A sprung pin at the back of a brace's ankle holds the wearer's toes up and stops the foot when it points down; all heights are from the ankle's pivot. It rests on a steel lobe of 14 mm radius and 5.5 mm width, whose top is at 7 mm, and runs in a greased channel that is 7 mm wide from 20 to 23.8 mm, opens in a 118° cone to 11 mm at 25 mm, and stays so above. A spring of 10.6 mm outside and 6.6 mm inside pushes down on it from an adjuster at 78.4 mm and must be 49.4 mm long at rest; after 11.4 mm of lift the pin itself has to meet the adjuster and carry up to 4.2 kN. Yearly need: 100.

The two lengths follow from the spring and the lift. The spring's seat must lie at 78.4 − 49.4 = 29 mm, and the pin's top at 78.4 − 11.4 = 67 mm. From the lobe at 7 mm, that makes the pin 60 mm long.

It has three diameters. The nose is 6.8 mm and the collar 10.8 mm, each 0.2 mm under its bore, so the pin is guided at two places. The collar's underside is a cone that matches the channel's and sets the rest position. The stem is 5.6 mm, which leaves 1 mm inside the spring. At the stop it carries 4,200 N / 24.6 mm² = 171 MPa, and a 0.5 mm radius eases its root.

The lobe rolls and slides on the flat nose under high contact pressure. So the pin is turned from 42CrMo4, hardened, and ground on the nose.

The part in build123d (millimetres):

```python
"""Ankle plunger."""

import math
from build123d import *

ADD = Mode.ADD
CHANNEL_D = 11
CHANNELS = {"rear": dict(way=1, lobe=14, top=7, nose=7, roof=20, seat=25, stem=38, wire=2, coils=14, free=55),
            "front": dict(way=-1, lobe=40, top=30, nose=9, roof=36.5, seat=42, stem=22, wire=1.6, coils=9, free=30)}
PLUNGER_PLAY, COLLAR_T, STEM_D, DRILL_POINT = 0.2, 4, 5.6, 118


def turn(profile, mode=ADD):
    """Revolves (diameter, z) points about z."""
    revolve(Face(Wire.make_polygon([(d / 2, 0, z) for d, z in profile])), Axis.Z, mode=mode)


def seat_level(end, d):
    """The height at which the point of the channel's drill has the diameter d."""
    return CHANNELS[end]["seat"] - (CHANNEL_D - d) / 2 / math.tan(math.radians(DRILL_POINT / 2))


def plunger_profile(end):
    """z runs up its channel from the level of the pivot."""
    c = CHANNELS[end]
    nose, collar, shoulder = c["nose"] - PLUNGER_PLAY, CHANNEL_D - PLUNGER_PLAY, c["seat"] + COLLAR_T
    top = shoulder + c["stem"]
    return [(0, c["top"]), (nose - 0.6, c["top"]), (nose, c["top"] + 0.3), (nose, seat_level(end, nose)), (collar, seat_level(end, collar)), (collar, shoulder), (STEM_D, shoulder), (STEM_D, top - 0.3), (STEM_D - 0.6, top), (0, top)]


end = "rear"

with BuildPart() as plunger:
    turn(plunger_profile(end))
    fillet(plunger.edges().filter_by(GeomType.CIRCLE).group_by(Axis.Z)[-3].sort_by(SortBy.RADIUS)[0], 0.5)  # the stem's root

result = plunger.part
```
